This is the moving iron of an AC contactor magnet. It hangs under a plastic carrier and is drawn 4.5 mm down on to a fixed core. Distances are measured down from the carrier's seat.

- Core: centre pole 12 x 13 mm, outer poles 6 x 13 mm centred 19 mm either side. The outer poles lie 21 mm down when the magnet is open; the centre pole is ground 0.15 mm shorter, so that remanence can't hold the armature.
- Carrier: cheeks 13.5 mm apart; a flat pin, 4 x 0.8 mm, crosses 3 mm down and passes on up to 16.4 N.
- Coil bobbin: opening 13.5 x 12.4 mm round the centre pole; flange 31.2 mm long between the outer poles, its top 9.9 mm down when closed.
- Flux: 0.21 mWb peak in the centre pole, 50 Hz.
- The outer poles take the closing blow.
- Quantity: 100,000 a year.

Alternating flux would heat a solid block, so I stack 0.5 mm sheets of M400-50A to 13 mm, all stamped to one E outline. The legs copy the core's poles: 12 mm in the centre and 6 mm outside.

The yoke carries half the centre flux each way, so 6 mm is enough: 0.105 mWb / (6 × 13 mm², 95% of it steel) = 1.4 T. It also stays 3.9 mm clear of the bobbin's flange when closed. With the seat 21 mm above the core and 4.5 mm of travel, the E is 16.5 mm high.

The pin's slot, 4.25 × 0.9 mm, lies in the middle of the yoke, above the centre leg, where the flux parts to both sides. Four rivet holes of 2.1 mm tie the stack, two in the back corners and two 5.5 mm behind the outer pole faces, close to where the blow lands. These last two leave only 3.9 mm of each outer leg, where the sheets alone would need 0.105 mWb / (3.9 × 13 mm², 95% of it steel) = 2.2 T and saturate. So the rivets must be of mild steel and fill their holes, to carry part of the flux. The faces are ground level after riveting, so that the outer ones meet flat and the 0.15 mm gap stays open at the centre.

The part in build123d (millimetres):

```python
"""Armature, drawn upside down: z = 0 is its back, on the carrier's seat, and +z points down to the core."""

from build123d import *

WALL = 2
PLAY = 0.25
SEAT = 0.05
CEILING_Z = 52.5
STROKE = 4.5
CORE_L = 44
CORE_T = 13
YOKE = 6
CENTRE_LEG = 12
OUTER_LEG = 6
POLE_Z = 29.5
RIVET = 2
POLE_RIVET = 5.5
CARRIER_Z = CEILING_Z - WALL
ARMATURE_H = CARRIER_Z - POLE_Z - STROKE
LEG_Y = (CORE_L - OUTER_LEG) / 2
KEY_W = 4
KEY_T = 0.8
CUT = Mode.SUBTRACT


def pair(x):
    return -x, x


def rivet_places(height):
    return [(y, z) for y in pair(LEG_Y) for z in (YOKE / 2, height - POLE_RIVET)]


def e_stack(height):
    """A laminated E, legs up, with rivet holes in its corners and behind its outer poles."""
    window = (CORE_L - CENTRE_LEG) / 2 - OUTER_LEG
    with BuildPart() as stack:
        with BuildSketch(Plane.YZ):
            Rectangle(CORE_L, height, align=(Align.CENTER, Align.MIN))
            with Locations(*[(y, YOKE) for y in pair((CENTRE_LEG + window) / 2)]):
                Rectangle(window, height, align=(Align.CENTER, Align.MIN), mode=CUT)
            with Locations(*rivet_places(height)):
                Circle(RIVET / 2 + SEAT, mode=CUT)
        extrude(amount=CORE_T / 2, both=True)
    return stack.part


with BuildPart() as armature:
    add(e_stack(ARMATURE_H))
    with Locations((0, 0, YOKE / 2)):
        Box(CORE_T, KEY_W + PLAY, KEY_T + 2 * SEAT, mode=CUT)

result = armature.part
```
